The lift frame of a cable plough turns on two stub tubes, one on each side cheek. This part braces the cheeks against each other level with those stubs.

- Datum: the axis of an upright tube, 60 mm outside, that passes through the part.
- The cheeks' inner faces lie 115 mm to each side. The stubs' common axis lies 35 mm toward the plough.
- On the machine's side, a back plate's face is 67 mm away.
- On the plough's side, a swinging post comes as near as 90 mm level with the stubs, at 96 to a side.
- Hoses of 20 mm pass 37 mm below the stubs' axis.
- Each lift ram pushes with 31 kN, 30 mm outside its bearing. That puts up to 1 kN m on each end, bending the part in its own plane.
- 40 a year, outdoors.

A moment in the part's own plane calls for a flat plate set level with the stubs, deep in the direction of the load. It is cut by laser from 8 mm S355 and welded to the upright tube and both cheeks.

It fills the space between the cheeks, 230 mm, and runs from the back plate to 52 mm beyond the tube's axis. That covers the stubs' axis at 35 and leaves 38 mm to the swinging post.

The weakest section is beside the 60.4 mm hole, where strips of 37 and 22 mm remain. Even without help from the tube they have a section modulus of about 13,700 mm³, so 1 kN m gives 73 MPa.

At 8 mm, its underside is 23 mm above the hoses. The hole has 0.4 mm of play, so the plate slides along the tube to its place before welding.

The part in build123d (millimetres):

```python
"""Lift rib."""

import math
from build123d import *

PLATE_8 = 8
LIFT_CHEEK_Y = 115
LIFT_CHEEK_X = 66
LIFT_CHEEK = [(-75, 34), (-45, 0, 15), (LIFT_CHEEK_X, 0, 20), (LIFT_CHEEK_X, 185), (82, 215, 30), (82, 262, 30), (40, 328), (-75, 328)]
SLEEVE_D = 60


def box(x0, y0, x1, y1, r=0):
    return [(x0, y0, r), (x1, y0, r), (x1, y1, r), (x0, y1, r)]


def outline(points, mode=Mode.ADD):
    """Sketches a polygon whose corners are rounded where a point has a radius."""
    add(region(points), mode=mode)


def region(points):
    corners, arcs, ends = [Vector(*p[:2]) for p in points], [], []
    if sum(a.X * b.Y - a.Y * b.X for a, b in zip(corners, corners[1:] + corners[:1])) < 0:
        return region(points[::-1])
    for k, (p, c) in enumerate(zip(points, corners)):
        r = p[2] if len(p) > 2 else 0
        back, on = (corners[k - 1] - c).normalized(), (corners[(k + 1) % len(corners)] - c).normalized()
        half = math.radians(back.get_angle(on)) / 2
        ends.append((c + back * (r / math.tan(half)), c + on * (r / math.tan(half))))
        arcs.append([Edge.make_three_point_arc(ends[-1][0], c + (back + on).normalized() * (r / math.sin(half) - r), ends[-1][1])] if r else [])
    edges = []
    for k, arc in enumerate(arcs):
        a, b = ends[k][1], ends[(k + 1) % len(ends)][0]
        edges += arc + ([Edge.make_line(a, b)] if (b - a).length > 1e-6 else [])
    return Face(Wire(edges))


def holes(spots, d):
    """Takes round holes out of the sketch."""
    for spot in spots:
        add(Face(Wire.make_circle(d / 2, Plane(origin=spot))), mode=Mode.SUBTRACT)


with BuildPart() as part:
    with BuildSketch():
        outline(box(LIFT_CHEEK[0][0] + PLATE_8, -LIFT_CHEEK_Y, 52, LIFT_CHEEK_Y))
        holes([(0, 0)], SLEEVE_D + 0.4)
    extrude(amount=PLATE_8)

result = part.part
```
